The frame round a lifting table's lit top is made in two halves, and this is the front one. Origin at the table's middle; y is negative toward the front.

An acrylic surface of 1,130 x 590 mm with 115 mm corners is sealed on top and should overhang the rim by 2 mm all round. Six cross ribs, 20 mm high, are welded to the inside of the long edge, at x = ±88, ±264 and ±440 mm; they lie 6 to 26 mm below the rim's top. Two tracks cross under the short edges, 40 mm below the top. At y = 0 the halves meet, and a 28 mm square post holder is welded over each joint.

A touch sensor, 24 mm in diameter, sits in the front face at x = -387 mm behind a 50 x 40 mm plate. Its lead leaves downward at x = -373 mm through a grommet for a 10 mm hole. Hair and wet wiping; 1,000 a year.

A bent tube gives a smooth, closed edge that wipes clean and hides the sensor's wiring. I use S235, 20 x 40 x 1.5 mm, standing on its narrow side. The 40 mm height covers the ribs and lands on the tracks.

With the 2 mm overhang, the outer size is 1,126 x 586 mm and the outer corner radius 113 mm. The tube's centre line then bends at 103 mm, about five times the 20 mm width in the plane of the bend.

The half is a U with its ends at y = 0. Both seams fall on straight lengths, where they fit squarely, and the post holders bridge them.

Two holes pierce one wall each: 25 mm in the front face for the sensor, and 10 mm underneath for the lead, 14 mm to its side. They are drilled before welding; powder coat follows on the finished frame.

CAD program (CadQuery, mm):

```python
"""Front rim."""

import cadquery as cq

RIM = (20, 40, 1.5)
CORNER = 1.5  # outer corner radius of a tube, in walls
TOP_L = 1130
TOP_W = 590
TOP_R = 115
OVERHANG = 2
RIM_L, RIM_W, RIM_R = TOP_L - 2 * OVERHANG, TOP_W - 2 * OVERHANG, TOP_R - OVERHANG
WIRE_HOLE_D = 10
TOUCH_X = -387
TOUCH_HOLE_D = 25
TOUCH_LEAD_X = -373


def section(size):
    w, h, wall = size
    inner = cq.Sketch().rect(w - 2 * wall, h - 2 * wall).vertices().fillet((CORNER - 1) * wall).reset()
    return cq.Sketch().rect(w, h).vertices().fillet(CORNER * wall).reset().face(inner, mode="s")


RIM_PATH = (RIM_L - RIM[0]) / 2, (RIM_W - RIM[0]) / 2, RIM_R - RIM[0] / 2  # centre line: half length, half width, radius
RIM_HOLES = [((TOUCH_X, -RIM_W / 2, 0), (0, 1, 0), TOUCH_HOLE_D, 4), ((TOUCH_LEAD_X, -RIM_PATH[1], -RIM[1] / 2), (0, 0, 1), WIRE_HOLE_D, 4)]

x, y, radius = RIM_PATH
path = (
    cq.Workplane("XY")
    .moveTo(-x, 0)
    .lineTo(-x, radius - y)
    .tangentArcPoint((radius - x, -y), relative=False)
    .lineTo(x - radius, -y)
    .tangentArcPoint((x, radius - y), relative=False)
    .lineTo(x, 0)
)
part = cq.Workplane("XZ", origin=(-x, 0, 0)).placeSketch(section(RIM)).sweep(path)
for at, along, d, depth in RIM_HOLES:
    part = part.cut(cq.Workplane(cq.Plane(at, normal=along)).circle(d / 2).extrude(depth))

result = part
```
